The skirt covers the left front edge of a robot's electrics bay and carries the charging socket. It stands on the deck, with its outer face on the deck's outline. Datum: the outline's corner between front and chamfer, at deck height.

From there the front runs to a point 61 mm ahead and 168 mm inboard. The chamfer runs to 20 mm behind and 30 mm outboard, and the side then runs straight back to a seam 101 mm behind the datum, with a rail behind it. The shell's edge, 71 mm up, carries a 3 mm foam strip to be squeezed by a third.

On the front, measured from the datum: M4 screws into brackets at 30 and 146 mm, 57 mm up. The socket's centre is at 101 mm, 37 mm up: 20 mm body, four M3 screws on a 24 mm square. Plugging in pushes with 50 N. Mud, sun, in full view. 20 a year.

The foam sets the height: squeezed from 3 to 2 mm under an edge at 71 mm, it wants a skirt 69 mm high. The outline sets two bends, of 56 and 14 degrees.

For the thickness I look at the plug. 50 N between brackets 116 mm apart bends the skirt at the socket hole, where 49 mm of height is left. In 1.5 mm sheet that gives about 76 MPa. In 1 mm it would be 170, close to the yield of 5052-H32.

So it is 1.5 mm 5052, cut flat with all its holes and bent twice on the brake with a 2 mm inside radius. The bracket holes are 5 mm for M4 screws, to take up what the bends and brackets are out. The socket's hole is 20.4 mm. The end at the seam stops 0.3 mm short, so that neighbours don't rub. An M4 screw holds that end to the rail: with both bends one degree out, a free end could stand 1.8 + 1.4 = 3.2 mm off, out from under the foam, and the play in the bracket holes doesn't cure an angle. Its hole is 5 mm too, 13 mm ahead of the seam and 51 mm up. The rail has no thread there yet, so I ask its designer for an M4 clinch nut behind the hole, pressed into a 5.4 mm hole. Powder coat gives the colour and keeps the mud off the metal.

The model, in CadQuery:

```python
"""Left front skirt.

The origin is on the ground, midway between the robot's wheels; x points back, y to the robot's right and z up.
The brief's datum lies at (-318, -240, 286).
"""

import cadquery as cq

CLEAR = {3: 3.4, 4: 4.5, 5: 5.5, 6: 6.6, 8: 9}  # clearance holes
SHEET = 3
THIN_BEND = 2
SKIN = 1.5
TUB_TOP = 283
DECK = TUB_TOP + SHEET
SKIRT_Y = -270
SKIRT_TOP = 355
SKIRT_GAP = 0.3
SKIRT_SEAMS = (-217, 6)
SEAM = cq.Vector(SKIRT_SEAMS[0] - SKIRT_GAP, SKIRT_Y)
SHOULDER, CHEEK, NOSE = cq.Vector(-298, SKIRT_Y), cq.Vector(-318, -240), cq.Vector(-379, -72)  # corners of the skirt's front
SWEEP = (NOSE - CHEEK).normalized()
SKIRT_SCREW_X = -230  # holds the end at the seam to the rail
SKIRT_SCREW_Z = 337
BRACKET_SCREW_Z = 343
BRACKET_ALONG = (30, 146)
SOCKET_ALONG = 101
SOCKET_Z = 323
SOCKET_D = 20
SOCKET_PITCH = 24


def outward(start, end):
    """The normal of the skirt's outer face between two corners."""
    way = (end - start).normalized()
    return cq.Vector(-way.y, way.x)


def inset(corner, before, after):
    """The inner corner of the sheet, where two faces with these normals meet."""
    return corner - (before + after) * (SKIN / (1 + before.dot(after)))


def upright(*corners):
    """Selects the upright edges at these corners."""
    middle = cq.Vector(0, 0, (DECK + SKIRT_TOP) / 2)
    first, second = [cq.selectors.NearestToPointSelector((corner + middle).toTuple()) for corner in corners]
    return first + second


SIDE_NORMAL = outward(SEAM, SHOULDER)
CHEEK_NORMAL = outward(SHOULDER, CHEEK)
FRONT_NORMAL = outward(CHEEK, NOSE)
INNER_SHOULDER = inset(SHOULDER, SIDE_NORMAL, CHEEK_NORMAL)
INNER_CHEEK = inset(CHEEK, CHEEK_NORMAL, FRONT_NORMAL)

# bent sheet
skirt = (
    cq.Workplane("XY", origin=(0, 0, DECK))
    .polyline([
        SEAM, SHOULDER, CHEEK, NOSE,
        NOSE - FRONT_NORMAL * SKIN, INNER_CHEEK, INNER_SHOULDER, SEAM - SIDE_NORMAL * SKIN,
    ])
    .close()
    .extrude(SKIRT_TOP - DECK)
)
skirt = skirt.edges(upright(INNER_SHOULDER, INNER_CHEEK)).fillet(THIN_BEND)
skirt = skirt.edges(upright(SHOULDER, CHEEK)).fillet(THIN_BEND + SKIN)

# bracket screws and socket, on the swept front; y points up
front = cq.Workplane(cq.Plane(origin=CHEEK, xDir=-SWEEP, normal=FRONT_NORMAL))
skirt = (
    skirt.copyWorkplane(front)
    .pushPoints([(-along, BRACKET_SCREW_Z) for along in BRACKET_ALONG])
    .hole(CLEAR[4] + 0.5, SKIN)
    .pushPoints([(-SOCKET_ALONG, SOCKET_Z)])
    .hole(SOCKET_D + 0.4, SKIN)
    .center(-SOCKET_ALONG, SOCKET_Z)
    .rarray(SOCKET_PITCH, SOCKET_PITCH, 2, 2)
    .hole(CLEAR[3], SKIN)
)

# screw at the seam
result = (
    skirt.copyWorkplane(cq.Workplane("XZ", origin=(0, SKIRT_Y, 0)))
    .pushPoints([(SKIRT_SCREW_X, SKIRT_SCREW_Z)])
    .hole(CLEAR[4] + 0.5, SKIN)
)
```
